The steel stem of a bleed valve needs a soft face that shuts off water, ethanol or air at 6.8 bar when turned down by fingers. The seat is a flat floor round a 2.5 mm hole, inside a 6.3 mm bore. Taking the stem's end as datum, the stem is 5.4 mm across and has a 2.5 mm hole with a chamfered mouth, a groove 2.9 mm across from 0.8 to 1.5 mm deep, and a cross hole whose near edge is 1.8 mm deep and must stay open. The face has to turn with the stem, come away from the seat with it and survive steam at 121 °C. One is fitted to each of 1,000 valves a year, by hand and without glue.

PTFE stands the fluids and the steam, and seals under finger load. It creeps, so the shape is kept plain and thick enough to be followed down as it sets. Rod is turned to a head and pin, and the sealing face is cut after parting off.

The head is 5.4 mm across, like the stem's end that backs it, and 1.2 mm thick. It covers the 2.5 mm hole with a sealing ring of π/4 × (5.4² − 2.5²) = 18 mm².

The pin is 1.5 mm long and stops 0.3 mm short of the cross hole. Its first 0.8 mm is 2.6 mm thick, a light press in the 2.5 mm hole. A 2.8 mm barb then springs out into the stem's groove, so the packing lifts with the stem and needs no glue. The end tapers to 2.3 mm, which lets it start into the hole by hand.

The model, in CadQuery:

```python
"""Stem packing."""

import cadquery as cq

BREAK = 0.2
VENT_BORE = 2.5
PACKING_D = 5.4
PACKING_T = 1.2
PIN_D, PIN_L, PIN_BARB_D = VENT_BORE + 0.1, 1.5, 2.8  # the packing's pin
CATCH_Z = 0.8
PACKING_HEAD = [(PACKING_D, -PACKING_T), (PACKING_D, 0)]
PACKING_PIN = [(PIN_BARB_D, 0), (PIN_BARB_D, CATCH_Z + BREAK), (VENT_BORE - BREAK, PIN_L)]
PACKING_NECK = (PIN_D, 0, CATCH_Z)


def turned(outline):
    """Revolves a closed outline of (diameter, z) about z."""
    return (
        cq.Workplane("XZ")
        .polyline([(d / 2, z) for d, z in outline])
        .close()
        .revolve(360, (0, 0), (0, 1))
    )


def groove(d, z, width, from_d):
    """The ring to cut for a groove from the diameter from_d to d."""
    return turned([(d, z), (from_d, z), (from_d, z + width), (d, z + width)])


packing = turned([(0, -PACKING_T), *PACKING_HEAD, *PACKING_PIN, (0, PIN_L)])
packing = packing.cut(groove(*PACKING_NECK, PIN_BARB_D))

result = packing
```
